- The toothed rotor of a stepper motor is built from two packs of 16 of these sheets, each pack 8 mm long. That takes 64,000 a year.
- Around it: a stator with a 26 mm bore and teeth at a 7.2° pitch, 0.68 mm wide. The finished gap is 0.07 mm.
- Inside it: a shaft with a knurled seat of 6.08 mm, onto which each pack is pressed.
- Between the packs lies a flat ring magnet, 24 mm outside and 6.2 mm inside, which needs a flat face to rest on.
- Torque: 0.41 N m over all 32 sheets, about 0.013 N m each.
- The sheets of a pack must keep their teeth in line while they are pressed on and finished as one.

Fifty teeth match the stator's 7.2° pitch. I stamp the sheet from 0.5 mm electrical steel, so 16 make 8 mm. The grooves are 0.95 mm wide and 0.9 mm deep, which leaves teeth about 0.68 mm wide at the rim, the same as the stator's.

The finished diameter is 25.86 mm for the 0.07 mm gap. Stamping and stacking can't hold that, so the blank is left larger and the teeth are ground once the packs are on the shaft. The 6 mm bore is 0.08 mm smaller than the knurl, and that grip carries the torque.

Four half-sheared pegs of 1.4 mm on an 8 mm radius keep the teeth in line. They stand 0.25 mm proud and are 0.02 mm oversize in the next sheet's pits. A quarter turn is 12.5 teeth, so a sheet turned that far still fits the pegs, but its teeth cover the next sheet's grooves. The sheets must therefore be stacked the way round they leave the die, and grooves that run open from end to end show that none in the pack is turned. Pegs show on only one face of a pack. Turned outward, they leave the magnet a face with only shallow pits in it.

The model, in CadQuery:

```python
"""Rotor lamination."""

import cadquery as cq

SHEET = 0.5
STATOR_BORE, AIR_GAP = 26, 0.07  # between the honed bore and the ground rotor
ROTOR_D = STATOR_BORE - 2 * AIR_GAP
ROTOR_TEETH = 50
ROTOR_BORE = 6
GROOVE_W = 0.95
ROTOR_GROOVE_H = 0.9
PEG_D, PEG_H, PEG_PRESS = 1.4, 0.25, 0.02  # half-sheared interlocks
ROTOR_PEGS = [(8, 0), (0, 8), (-8, 0), (0, -8)]

pegs = (
    cq.Workplane("XY", origin=(0, 0, SHEET))
    .pushPoints(ROTOR_PEGS)
    .circle((PEG_D + PEG_PRESS) / 2)
    .extrude(PEG_H)
)

lamination = (
    cq.Workplane("XY")
    .circle(ROTOR_D / 2)
    .circle(ROTOR_BORE / 2)
    .extrude(SHEET)
    .polarArray(ROTOR_D / 2, 0, 360, ROTOR_TEETH)
    .slot2D(2 * ROTOR_GROOVE_H, GROOVE_W)
    .cutBlind(SHEET)
    .union(pegs)
    .pushPoints(ROTOR_PEGS)
    .circle(PEG_D / 2)
    .cutBlind(PEG_H)
)

result = lamination
```
